A worm gearmotor turns a feed screw, and this part carries the gearmotor. It also holds the sensor that counts the screw's turns.

All positions are from the screw's axis, at the gearbox's seating face:

1. Gearbox: spigot 60 mm, four M6 threads on a 75 mm circle at 45 degrees.
2. Three posts behind the part, 10 mm across flats, with M6 threads, at (-40, -70), (55, -70) and (-29, 62). Their ends lie 3 mm behind the seating face.
3. The gearbox slides on the screw's coupling. It must be free to find its own centre, about 1 mm any way, before it is fixed.
4. Torque: 20 N m, peak 34 N m.
5. Sensor: M8 barrel, 50 mm long, upright, 30 mm behind the seating face. Its tip stands 51.5 mm below the axis.
6. Behind the seating face, another drive begins 65 mm to the left.
7. The gearbox's motor, 76 mm thick, stands upright 40 mm to the right of the axis. From 62 mm above the axis it reaches 1.5 mm behind the seating face.

It works in a closed housing. 50 a year.

The posts' ends leave exactly 3 mm, so the part is a 3 mm plate. I laser-cut it from S235, fold one foot and zinc plate it.

A 60.3 mm hole takes the gearbox's spigot. The three post holes are 9 mm for M6 screws, which gives 1.5 mm of play all round. The gearbox is pushed onto its shaft first and the post screws are tightened last, so no bearing is forced out of line. Each post screw gets a washer 17 mm wide and 3 mm thick, as its 10 mm head alone would hardly cover the 9 mm hole. Friction then holds the torque: 34 N m on posts 68 to 89 mm out is about 140 N at each, which a tight M6 screw holds easily if the plate has a firm seat on both sides.

Behind the plate it doesn't have one yet. The posts' ends, 10 mm across flats, lap the 9 mm holes by only 0.5 mm, and miss the edge on one side once the plate shifts further. Such a seat can give way, and the screw then works loose. The post holes must become 8 mm: that still leaves 1 mm of play all round, and the posts' ends cover them wherever the plate settles.

The foot is folded back along the lower edge, 91 mm below the axis, and reaches 41 mm from the seating face. An 8.5 mm hole at 30 mm takes the sensor, and its two nuts set the gap. Gearbox and sensor thus move together.

The left edge stops 52 mm from the axis, 13 mm short of the next drive. The upper right corner is cut off, clear of the motor.

CAD program (FreeCAD, mm):

```python
"""Main motor plate."""

import math
import FreeCAD as App
import Part
from FreeCAD import Vector

UP = Vector(0, 0, 1)
BACK = Vector(0, 1, 0)
CLEAR = {3: 3.4, 4: 4.5, 5: 5.5, 6: 6.6, 8: 9, 10: 11, 16: 17}
MAIN_X = -95
MAIN_H = 140
PLATE_T = 12
POST_L = 60
POST_HOLE = 9
MOTOR_PLATE_T = 3
MOTOR_PLATE_FOOT = 49
MOTOR_Y = -PLATE_T - POST_L - MOTOR_PLATE_T
MAIN_POSTS = [(-135, 70), (-40, 70), (-124, 202)]
PULSE_Y = -45
MAIN_GEAR = dict(spigot=60, circle=75, screw=6)


def sin(degrees):
    return math.sin(math.radians(degrees))


def cos(degrees):
    return math.cos(math.radians(degrees))


def bolt_circle(gear):
    return [(gear["circle"] / 2 * cos(a), gear["circle"] / 2 * sin(a)) for a in (45, 135, 225, 315)]


def holes(d, axis, points, depth=2 * MOTOR_PLATE_T):
    return [Part.makeCylinder(d / 2, 2 * depth, Vector(*p) - axis * depth, axis) for p in points]


def bent_foot(x, y, length, width, t, r):
    """The bend and the foot below it, from x to the right. The foot's outer skin lies at y, and width is measured to the sharp corner."""
    outer = r + t

    def at(a, b):
        return Vector(x, y + a, b)

    def on_bend(radius):
        return at(outer - radius * cos(45), -outer + radius * sin(45))

    section = Part.Wire([
        Part.Arc(at(outer, 0), on_bend(outer), at(0, -outer)).toShape(),
        Part.LineSegment(at(0, -outer), at(0, -width)).toShape(),
        Part.LineSegment(at(0, -width), at(t, -width)).toShape(),
        Part.LineSegment(at(t, -width), at(t, -outer)).toShape(),
        Part.Arc(at(t, -outer), on_bend(r), at(outer, -t)).toShape(),
        Part.LineSegment(at(outer, -t), at(outer, 0)).toShape(),
    ])
    return Part.Face(section).extrude(Vector(length, 0, 0))


def motor_plate(corners, x, h, gear, posts):
    """Seen from the gearbox, x runs to the right and y up. They count from the robot's datum, so the screw's axis lies at (x, h), here (-95, 140).
    The gearbox seats on z = 0, the plate lies behind it, toward -z, and the foot carries the sensor.
    The holes for the posts are wide, and their screws are tightened last: the gearbox lines up on its own shaft."""
    t = r = MOTOR_PLATE_T
    (left, foot), (right, _) = corners[:2]

    # The flat starts where the bend ends
    flat = [Vector(left, foot + r + t, 0), Vector(right, foot + r + t, 0)]
    flat += [Vector(a, b, 0) for a, b in corners[2:]]
    plate = Part.Face(Part.makePolygon(flat + flat[:1])).extrude(Vector(0, 0, -t))
    plate = plate.fuse(bent_foot(left, foot, right - left, PULSE_Y - MOTOR_Y + 11, t, r)).removeSplitter()

    cutters = holes(gear["spigot"] + 0.3, UP, [(x, h, 0)])
    cutters += holes(CLEAR[gear["screw"]], UP, [(x + a, h + b, 0) for a, b in bolt_circle(gear)])
    cutters += holes(8.5, BACK, [(x, MOTOR_PLATE_FOOT, MOTOR_Y - PULSE_Y)])
    cutters += holes(POST_HOLE, UP, [(a, b, 0) for a, b in posts])
    return plate.cut(cutters)


result = motor_plate([(-147, MOTOR_PLATE_FOOT), (-28, MOTOR_PLATE_FOOT), (-28, 82), (-56, 180), (-112, 214), (-136, 214), (-147, 180)], MAIN_X, MAIN_H, MAIN_GEAR, MAIN_POSTS)
Part.show(result)
```
